- One sits on each end cap of a dry tube and joins it to two rails, above and below, which tie the caps together and carry the skin.
- Datum: the tube's axis, on the cap's outer face.
- Cap: 100 mm across, four M3 threads on a 45.5 mm radius at 45°. Its fittings fill a circle of 82 mm.
- Rails: 6 mm thick, on the upright middle plane, butting against the outer part of this piece. M3 threads in their ends at 56 and 65 mm above the axis, 57 and 68 mm below. The upper rail's end spans 51 to 70 mm, the lower one's 51 to 74 mm.
- Load: 0.1 bar inside pushes the cap out with 74 N, half to each rail.
- Must conduct between cap and rails, which share one zinc anode. Fresh and sea water.
- 40 a year.

All the joints lie in one plane, so a flat plate does the job. It is cut by laser from 3 mm 6061, tumbled and anodised, with the contact faces left bare for the anode.

The ring is 100 mm outside, like the cap, with an 83 mm bore that clears the fittings by at least 0.5 mm. That leaves 8.5 mm of metal, enough for the 3.2 mm screw holes.

Two ears, 14 mm wide, reach 70 mm up and 74 mm down and cover the rails' ends. Each takes two screws in line, so a rail can't turn on its end. The lower, longer ear bends most where it leaves the cap's edge: 37 N x 12.5 mm over 14 x 3² / 6 = 21 mm³ gives 22 MPa. A 3 mm blend eases that corner. The plate is the same from both faces, so one drawing serves both ends of the tube.

The part in build123d (millimetres):

```python
"""Frame ring."""

import math
from build123d import *

DRIVE_Z = -2  # the tube's axis, the part's origin; the rails' heights below count from a line 2 mm above it
TUBE_D = 100
FRAME_T, FRAME_BORE_D, FRAME_SCREW_R, FRAME_EAR_W = 3, 83, 45.5, 14
SPINE_Z, KEEL_Z = (49, 68), (-76, -53)
RAIL_SCREW_Z = (54, 63, -59, -70)


def circle_of(radius, count, first):
    return [(radius * math.cos(a), radius * math.sin(a)) for a in (math.radians(first + 360 * k / count) for k in range(count))]


FRAME_SCREWS = circle_of(FRAME_SCREW_R, 4, 45)

top, bottom = SPINE_Z[1] - DRIVE_Z, KEEL_Z[0] - DRIVE_Z
with BuildPart() as p:
    with BuildSketch() as plate:
        Circle(TUBE_D / 2)
        with Locations((0, (top + bottom) / 2)):
            RectangleRounded(FRAME_EAR_W, top - bottom, 4)
        fillet(plate.vertices().filter_by(lambda v: abs(math.hypot(v.X, v.Y) - TUBE_D / 2) < 0.1 and abs(v.X) < FRAME_EAR_W), 3)
        Circle(FRAME_BORE_D / 2, mode=Mode.SUBTRACT)
        with Locations(*FRAME_SCREWS, *[(0, z - DRIVE_Z) for z in RAIL_SCREW_Z]):
            Circle(1.6, mode=Mode.SUBTRACT)
    extrude(amount=FRAME_T)

result = p.part
```
